When a vertical actuator loses its current, 13.9 kg drops up to 37.3 mm onto this end stop, which must take about 6 J within 8 mm, because steel meets aluminium after that. It stands in a round pocket that is 24.5 mm across at its floor, widens to 31.5 mm at 5 mm up and ends at 12 mm, and the flat face that lands on it, with a 10 mm vent hole in its middle, must first meet it 20 mm above the pocket's floor. The steel round it can reach 94 °C in continuous duty, and 300 are needed a year.

A steel spring of this size would ring and give back nearly all the energy; rubber damps. I choose EPDM, peroxide cured for the heat, at 80 Shore A. The shape is a plain ring, so it can be sawn square from extruded tube and needs no mould at 300 a year.

The length is the 20 mm from pocket floor to landing face. The outside is 24 mm, which the pocket's floor centres, and the 10 mm bore matches the vent hole above it. That leaves 374 mm² of rubber. At about 10 MPa for 80 Shore A, the 13.9 kg left standing on it (136 N) sinks it a further 136 × 20 / (374 × 10) = 0.7 mm.

I estimate that 6 J squeezes it 7 mm, at 2.1 kN, which a drop test must confirm. Rubber keeps its volume, so at 13 mm high its section grows to 374 × 20 / 13 = 575 mm². If it all went outward, the ring would average 29 mm across. It bulges most at mid-height, where it may touch the pocket's 31.5 mm wall, and its foot can meet the taper, but it still has room: below the landing face there are then 9330 mm³, and the rubber and an open 10 mm bore fill (575 + 79) × 13 = 8500 mm³.

The part in CadQuery (millimetres):

```python
"""Buffer. It stops the payload's fall through the whole stroke (6 J) in an estimated 7 mm, at 2.1 kN; after 8 mm the landing face meets the pocket's rim."""

import cadquery as cq

BUFFER_D, BUFFER_BORE, BUFFER_T = 24, 10, 20
outside = BUFFER_D
bore = BUFFER_BORE
length = BUFFER_T

result = (
    cq.Workplane("XY")
    .circle(outside / 2)
    .circle(bore / 2)
    .extrude(length)
)
```
